- Carries the brass bearing seat of a wire guide wheel in an earthed metal carrier. The seat is live at up to 100 V.
- Datum: the carrier's front face, with depth counted inward.
- Carrier: a 30 mm bore, at least 28 mm deep. An M5 set screw enters from the side at a depth of 13 mm.
- Seat: 22.04 mm outside and partly knurled, from 2 mm in front of the face to a depth of 23 mm. A 24 mm collar ends 2 mm in front of the face.
- The wheel's rim turns 9 mm in front of the face.
- Load: up to 30 N across the axis, 12 mm in front of the face; 5,800 rpm in spray.
- The whole cartridge must slide out for new bearings.
- 2,100 a year.

This piece is both an insulator and a fit. Acetal takes up little water, turns to close sizes and gives slightly under a press fit, so it is turned from bar.

The bore is 22 mm, so the 22.04 mm brass seat presses in and its knurl bites. The cartridge must slide into the 30 mm bore by hand, but the pressed-in seat swells the sleeve's outside by about 0.035 mm. An outside of 29.96 mm would leave only 0.005 mm, and the cartridge would stick. So the outside is turned to 29.90 mm: about 0.065 mm is left for sliding, and the set screw holds the cartridge. About 4 mm of plastic separates brass from carrier.

A 34 mm flange, 2 mm thick, lies on the carrier's face and sets the depth. It also lengthens the wet path from the 24 mm collar to the carrier: 5 mm across the flange and 2 mm down its edge. It leaves 7 mm to the turning rim. The body runs 24 mm into the carrier, past the set screw, and ends in a 0.5 mm chamfer.

The part in FreeCAD (millimetres):

```python
"""Wheel sleeve. z = 0 is the middle of the wheel's rim; the carrier's front face is z = 12, and depth runs along +z."""

import FreeCAD as App
import Part
from FreeCAD import Vector

PLATE_X = (12, 40)  # along z: the carrier's front face, and the back of the thinnest carrier
SLEEVE_D = 30


def turned(points):
    """A profile (r, z) revolved about z."""
    corners = [Vector(u, 0, v) for u, v in points]
    face = Part.Face(Part.makePolygon(corners + corners[:1]))
    return face.revolve(Vector(0, 0, 0), Vector(0, 0, 1), 360)


r = SLEEVE_D / 2 - 0.05  # the pressed-in seat swells the outside by about 0.035 across
sleeve = turned([(11, 10), (17, 10), (17, PLATE_X[0]), (r, PLATE_X[0]), (r, 35.5), (r - 0.5, 36), (11, 36)])

result = sleeve
Part.show(result)
```
